People will step on the sheet cover beside our rotary table, and its 2 mm roof can't bear that alone. Design the rib that supports it from below. Each cover has three, so we need 60 a year.

Heights are above the saddle and widths from the table's axis. Inside, the cover reaches from 498 mm in front to 998 mm behind. Its roof is level at 358 mm from the axis to the rear, where it meets the wall in a 48 mm radius; toward the front it falls evenly to 288 mm. Roof and walls are mild steel.

Assume one foot, 1 kN, in the middle of a single rib. The cover is slid off over the motor, whose highest point is at 298 mm, and over a panel along the rear wall, 315 mm high. Some damp gets in.

Each rib spans the full 1,496 mm from wall to wall. I set a flat bar on edge, 6 mm thick and 40 mm deep, where its section works best against a load from above.

Even if the ends could tilt freely, 1 kN in the middle would give 1,000 x 1,496 / 4 / 1,600 mm³ = 234 N/mm², just under the 235 at which S235 yields. Welding to the walls and roof lowers that. A 30 mm bar would reach 416 on the same sum.

Behind the axis the lower edge lies at 318 mm, so the cover slides off 20 mm above the motor and 3 mm above the panel.

The rib is laser cut from plate to the roof's own line, with the slope at the front and the 48 mm radius at the rear. It therefore touches the sheet along its whole length and needs no bending. It is welded in and painted with the cover.

CAD program (build123d, mm):

```python
"""Roof rib. x is the machine's y, rearward from the table's axis; y is the machine's z, upward from the saddle."""

from math import atan, sin, tan
from build123d import *

TOP_Z = 600
PLATEN_T = 210
PLATEN_Z = TOP_Z - PLATEN_T
CAST_R = 10  # the roof's corner radius at insets of CASE_RIM or more; not used for the rib
BASE_Y = 1000
COVER_Y, COVER_RIDGE_Y, COVER_Z, COVER_EAVE_Z = -500, 0, 40, 290
FINGER_GAP = 30  # the platen's corners sweep over the roof and its screws
COVER_TOP_Z = PLATEN_Z - FINGER_GAP
COVER_T, COVER_BACK_R = 2, 50
CASE_RIM = 20
ROOF_RIB = (6, 40)


def section(points, plane=Plane.XZ):
    """A closed outline; a third number rounds that corner."""
    with BuildSketch(plane) as sketch:
        with BuildLine():
            Polyline(*[p[:2] for p in points], close=True)
        make_face()
        for u, v, r in [p for p in points if len(p) == 3]:
            fillet(sketch.vertices().sort_by_distance((u, v, 0))[0], r)
    return sketch.sketch


def cover_corners(inset=0, play=0):
    """The cover's section in y and z, set in by inset, and by play more everywhere but under the level roof."""
    slope, side = (COVER_TOP_Z - COVER_EAVE_Z) / (COVER_RIDGE_Y - COVER_Y), inset + play
    front, back, floor, top = COVER_Y + side, BASE_Y - side, COVER_Z + side, COVER_TOP_Z - inset
    ridge = COVER_RIDGE_Y + inset * tan(atan(slope) / 2) + play / sin(atan(slope))
    r = max(2 * COVER_T - inset, 1) if inset < CASE_RIM else CAST_R
    return [(front, floor), (back, floor), (back, top, COVER_BACK_R - inset + play), (ridge, top, r), (front, top - slope * (ridge - front), r)]


def cover_outline(inset=0, play=0):
    return section(cover_corners(inset, play), Plane.XY)


thickness, depth = ROOF_RIB
(front, floor), (back, _), *roof = cover_corners(COVER_T)
with BuildPart() as rib:
    extrude(cover_outline(COVER_T) - section([(front, floor), (back, floor), *[(y, z - depth) for y, z, _ in roof]], Plane.XY), amount=thickness)

result = rib.part
```
